This is the forearm's body on a small robot arm: it joins the elbow shaft to the rolling gripper. Datum: where the elbow shaft's axis crosses the roll axis; forward is toward the gripper.

- Elbow shaft: 8 mm, square to the roll axis, its end 9.5 mm from it. A 3 x 24 mm cross pin sits 13.5 mm from the roll axis.
- Side plate on the shaft's side, 20 mm from the roll axis, with an M3 screw 17 mm forward.
- Gearmotor: 16 mm across, 38 mm long, front face at 10 mm, 6.9 mm pilot, two M2 threads 12 mm apart.
- Gripper hub, with bearings already pressed on: 6800 at 14.3 to 19.3 mm, 6803 at 26 to 31 mm. Its M3 set screw and 4.15 mm groove are at 23.1 mm; its flange starts at 32.5 mm.
- Stop dowel, 3 x 12 mm, 16 mm off axis, a quarter turn clockwise from the elbow shaft as seen from behind, tip at 36.5 mm.
- A 7 mm loom enters from behind.

Elbow torque peaks at 2.5 N m, roll at 0.5. One a year, dry use.

Everything but the elbow shaft lies along the roll axis, so I turn the sleeve from 6061 bar: 40 mm across, to meet the side plate, and 61 mm long.

A 2 mm web at 10 mm carries the motor. Behind it a 16.2 mm bore leaves nearly 12 mm of solid wall for the elbow shaft and its pin. At 2.5 N m the pin sees 2.5 / 0.008 = 310 N. The rear end opens to 36 mm for the loom.

With both bearings already on the hub, only one can locate it. The 6803 is pressed into the front seat. The 6800 slides into a seat of 19.02 mm with 0.3 mm of end room, so the two do not fight.

One M4 hole at 23.1 mm does two jobs: a key reaches the hub's set screw through it, then a screw in it keeps the hub in by its groove. The dowel's hole leaves 1.5 mm of wall to the bearing seat.

The part in FreeCAD (millimetres):

```python
"""Wrist sleeve."""

import math
import FreeCAD as App
import Part
from FreeCAD import Vector

SLEEVE_PIN = (3, 24)
SLEEVE_PIN_AT = 13.5
WRIST_D = 40
WRIST_FROM = -30
WRIST_TO = 31
WRIST_SCREW, HUB_FACE = 17, 37
ROLL_FACE, ROLL_REAR, ROLL_SET_ANGLE, ROLL_GROOVE, ROLL_GROOVE_FROM = 10, 14.3, 150, (11, 4.15), 21
ROLL_FLOAT = 0.3  # end room behind the wrist's floating rear bearing
ROLL_PIN = (3, 12)
ROLL_PIN_R = 16
PITCH = {1.6: 0.35, 2: 0.4, 2.5: 0.45, 3: 0.5, 4: 0.7, 5: 0.8, 6: 1}
CLEAR = {2: 2.4, 3: 3.4, 4: 4.5, 5: 5.5, 6: 6.6, 8: 8.5, 10: 10.5}
BEARINGS = {
    "6000": (10, 26, 8, 15.1), "6001": (12, 28, 8, 17.1), "6800": (10, 19, 5, 12.9), "6803": (17, 26, 5, 19.9), "6805": (25, 37, 7, 28.8), "6902": (15, 28, 7, 19.2),
}
SEAT_PRESS, DOWEL_PRESS = 0.01, 0.02  # bearing seats are N7, their shafts k5; a dowel's hole is reamed under size
SEAT_SLIP = 0.02  # the rear bearing, already on the hub, slides into an H7 seat
X = Vector(1, 0, 0)
Z = Vector(0, 0, 1)


def sin(a):
    return math.sin(math.radians(a))


def cos(a):
    return math.cos(math.radians(a))


def radial(r, angle, z):
    return Vector(r * cos(angle), r * sin(angle), z), Vector(cos(angle), sin(angle), 0)


def drill(body, places, d, depth):
    """Drill at each place (point, outward direction), starting 1 mm outside the surface."""
    for point, way in places:
        body = body.cut(Part.makeCylinder(d / 2, depth + 1, point + way, way * -1))
    return body


def tap_blind(body, places, d, depth):
    body = drill(body, places, d, depth)
    return drill(body, places, round(d - PITCH[d], 1), depth + 3 * PITCH[d])


def lathe_outline(start, outside, inside=(), edge=0.3):
    """Half section (r, z) of a turned piece. outside, inside: (diameter, length) from z = start upward. Outer corners get a lead-in chamfer."""
    def run(steps):
        z, points = start, []
        for d, length in steps:
            points += [(d / 2, z), (d / 2, z + length)]
            z += length
        return points

    out, bore = run(outside), run(inside or [(0, sum(length for _, length in outside))])
    sharp = [q for q in bore[1:-1] if q[0] < 7]
    for k in range(2, len(out) - 2, 2):
        if out[k][0] < min(out[k - 1][0], out[k + 2][0]):  # a groove keeps the edge of its lower wall
            sharp += [q for q in (out[k - 1], out[k + 2]) if q[0] <= min(out[k - 1][0], out[k + 2][0])]
    corners, points = out + bore[::-1], []
    for a, b, c in zip(corners[-1:] + corners, corners, corners[1:] + corners[:1]):
        u, v = Vector(*b) - Vector(*a), Vector(*c) - Vector(*b)
        if edge and b[0] > 0 and b not in sharp and u.cross(v).z > 0 and min(u.Length, v.Length) > 3 * edge:
            before, after = Vector(*b) - u * (edge / u.Length), Vector(*b) + v * (edge / v.Length)
            points += [(before.x, before.y), (after.x, after.y)]
        else:
            points.append(b)
    return points


def half_section(*turned):
    points = [Vector(r, 0, z) for r, z in lathe_outline(*turned)]
    return Part.Face(Part.makePolygon(points + points[:1]))


def seat(size):
    """Diameter and depth of a bearing's seat."""
    return BEARINGS[size][1] - SEAT_PRESS, BEARINGS[size][2]


def sliding_seat(size, end_room=0):
    """Diameter and depth of a seat that the outer ring slides into."""
    return BEARINGS[size][1] + SEAT_SLIP, BEARINGS[size][2] + end_room


WRIST_WEB, ROLL_FRONT = -9, WRIST_TO - BEARINGS["6803"][2]
ROLL_SCREWS, ROLL_SET = ((0, -6), (0, 6)), ROLL_GROOVE_FROM + ROLL_GROOVE[1] / 2
WRIST_SLEEVE = (
    WRIST_FROM,
    [(WRIST_D, WRIST_TO - WRIST_FROM)],
    [(36, WRIST_WEB - WRIST_FROM), (16.2, ROLL_FACE - WRIST_WEB), (7, 2), (16.4, ROLL_REAR - ROLL_FLOAT - ROLL_FACE - 2), sliding_seat("6800", ROLL_FLOAT), (23, ROLL_FRONT - ROLL_REAR - BEARINGS["6800"][2]), seat("6803")],
)
ROLL_PIN_Z = HUB_FACE - 0.5 - ROLL_PIN[1]

p = half_section(*WRIST_SLEEVE).revolve(Vector(0, 0, 0), Z, 360)
p = drill(p, [radial(WRIST_D / 2, 90, 0)], 8, WRIST_D / 2)
p = drill(p, [(Vector(WRIST_D / 2, SLEEVE_PIN_AT, 0), X)], SLEEVE_PIN[0], WRIST_D)
p = tap_blind(p, [radial(WRIST_D / 2, 90, WRIST_SCREW)], 3, 6)
p = drill(p, [radial(WRIST_D / 2, ROLL_SET_ANGLE, ROLL_SET)], 4, 10)  # reaches the hub's set screw, then takes the keeper
p = drill(p, [(Vector(x, y, ROLL_FACE + 2), Z) for x, y in ROLL_SCREWS], CLEAR[2], 2)
p = drill(p, [(Vector(-ROLL_PIN_R, 0, WRIST_TO), Z)], ROLL_PIN[0] - DOWEL_PRESS, WRIST_TO - ROLL_PIN_Z)

result = p
Part.show(result)
```
